Closes the gearbox that turns a robot vacuum's side brush, and carries its motor.

- Datum: brush axis at the underside of the gear case; z up, in mm.
- Gear case: open rim at z = 9, with screw bosses at (27, 43.7), (24, 4.3) and (-12, 23) for 2.6 mm screws.
- Gear pins: 2 mm, at (6.8, 14.5) and (17.4, 29.7), ending at z = 12.9.
- Gears: tip radii 11.8 on the brush axis, 15.4 and 12.4 on the pins; the highest end at z = 11.6.
- Motor: flat, 32 diameter, 45 g, above the cover at (5.5, 38.8), shaft down. 10 mm boss, two M2.5 holes 16 apart.
- Tooth forces: up to 14 N on the first-named pin, mostly near its lower end.
- Hair and dust outside.
- 50,000 a year.

The cover has to hold the motor and both pins in line with the case below, so all their seats are moulded into one piece of ABS.

It rises from the rim at z = 9 to 13.8, with a 2 mm top. The inner face lies at 11.8, which leaves 0.2 mm above the gears on the pins. Each pin enters a blind seat 1.15 mm deep and 2.06 mm wide. The seats shut the pins in and support their upper ends: even half of 14 N would press on the pin's 2 × 1.1 mm in the seat with only 3.2 MPa.

The motor's boss centres in a 10.1 mm hole. Its two screws go in from the gear side, before the cover is closed, and stand square to the line between motor and first gear, which keeps their heads away from the mesh.

At the three ears the cover steps down to 2 mm, so that 8 mm screws reach well into the case. The side walls lean 1.5° to release from the mould.

The model, in CadQuery:

```python
"""Side gear cover."""

from math import acos, atan2, cos, degrees, dist, radians, sin, tan
import cadquery as cq

WALL = 2
CLEAR = 2.9
BOSS = 5.6
PINION = (0.5, 12, 0.3)
FIRST_WHEEL, FIRST_PINION = (0.5, 48, -0.3), (0.6, 12, 0.3)
SECOND_WHEEL, SECOND_PINION = (0.6, 50, -0.3), (0.8, 12, 0.3)
SIDE_GEAR = (0.8, 28, -0.3)
CASE_SPLIT, CASE_H, CASE_DRAFT = 9, 13.8, 1.5
PIN_D, PIN_L, PIN_Z = 2, 12, 0.9
MOTOR_BOSS = 10
MOTOR_HOLES = 16
SIDE_EARS = [(27, 43.7), (24, 4.3), (-12, 23)]
O = (0, 0)


def polar(r, angle, about=(0, 0)):
    return about[0] + r * cos(radians(angle)), about[1] + r * sin(radians(angle))


def bearing_of(a, b):
    return degrees(atan2(b[1] - a[1], b[0] - a[0]))


def hull(circles, z, by=0):
    """The outline that a band takes round these (centre, radius) circles, grown by a margin."""
    circles = [(at, r + by) for at, r in circles]

    def outermost(angle):
        return max(circles, key=lambda c: c[0][0] * cos(radians(angle)) + c[0][1] * sin(radians(angle)) + c[1])

    touched = [outermost(angle + 0.5) for angle in range(360)]
    ring = [c for c, before in zip(touched, touched[-1:] + touched) if c != before]
    pairs = list(zip(ring, ring[1:] + ring[:1]))
    normals = [bearing_of(a[0], b[0]) - degrees(acos((a[1] - b[1]) / dist(a[0], b[0]))) for a, b in pairs]
    outline = cq.Workplane("XY", origin=(0, 0, z)).moveTo(*polar(ring[0][1], normals[-1], ring[0][0]))
    for (a, b), come, go in zip(pairs, normals[-1:] + normals, normals):
        middle = come + (go - come) % 360 / 2
        outline = outline.threePointArc(polar(a[1], middle, a[0]), polar(a[1], go, a[0]))
        outline = outline.lineTo(*polar(b[1], go, b[0]))
    return outline.close().val()


def prism(circles, z0, z1, by=0):
    """The hull of the circles, drawn at z0, rising to z1 and narrowing on its way."""
    inset = (z1 - z0) * tan(radians(CASE_DRAFT))
    solid = cq.Solid.makeLoft([hull(circles, z0, by), hull(circles, z1, by - inset)], True)
    return cq.Workplane(obj=solid)


def discs(points, d, z0, z1, taper=0):
    return cq.Workplane("XY", origin=(0, 0, z0)).pushPoints(points).circle(d / 2).extrude(z1 - z0, taper=taper)


def centres(a, b):
    return a[0] * (a[1] + b[1]) / 2


def tip_r(gear):
    return gear[0] * (gear[1] / 2 + 1 + gear[2])


SIDE_SECOND = polar(centres(SIDE_GEAR, SECOND_PINION), 65)
SIDE_FIRST = polar(centres(SECOND_WHEEL, FIRST_PINION), 55, SIDE_SECOND)
SIDE_MOTOR = polar(centres(FIRST_WHEEL, PINION), 143, SIDE_FIRST)


def motor_screws(motor_at, gear_at):
    return [polar(MOTOR_HOLES / 2, bearing_of(motor_at, gear_at) + turn, motor_at) for turn in (90, -90)]


def gear_room(gears, motor_at, gear_at):
    return [
        *((at, tip_r(gear) + 0.8) for at, gear in gears),
        (motor_at, 8.5),
        *((p, 3.2) for p in motor_screws(motor_at, gear_at)),
    ]


def gear_cover(room, ears, pins):
    """The shallow half. Its blind seats carry the other ends of the gear pins, and shut them in."""
    return (
        prism(room, CASE_SPLIT, CASE_SPLIT + WALL, by=1.8)
        .union(discs(ears, BOSS + 0.2, CASE_SPLIT, CASE_SPLIT + WALL, CASE_DRAFT))
        .union(prism(room, CASE_SPLIT + WALL, CASE_H, by=1.6))
        .cut(prism(room, CASE_SPLIT, CASE_H - WALL))
        .cut(discs(ears, 5.3, CASE_H, CASE_SPLIT + WALL, CASE_DRAFT))
        .cut(discs(ears, CLEAR, CASE_SPLIT, CASE_H))
        .cut(discs(pins, PIN_D + 0.06, CASE_H - WALL, PIN_Z + PIN_L + 0.05))
    )


def motor_seat(cover, motor_at, gear_at, z0):
    return (
        cover
        .cut(discs([motor_at], MOTOR_BOSS + 0.1, z0, z0 + WALL))
        .cut(discs(motor_screws(motor_at, gear_at), 2.8, z0, z0 + WALL))
    )


SIDE_PINS = [SIDE_SECOND, SIDE_FIRST]
SIDE_ROOM = gear_room([(O, SIDE_GEAR), (SIDE_SECOND, SECOND_WHEEL), (SIDE_FIRST, FIRST_WHEEL)], SIDE_MOTOR, SIDE_FIRST)

cover = gear_cover(SIDE_ROOM, SIDE_EARS, SIDE_PINS)
result = motor_seat(cover, SIDE_MOTOR, SIDE_FIRST, CASE_H - WALL)
```
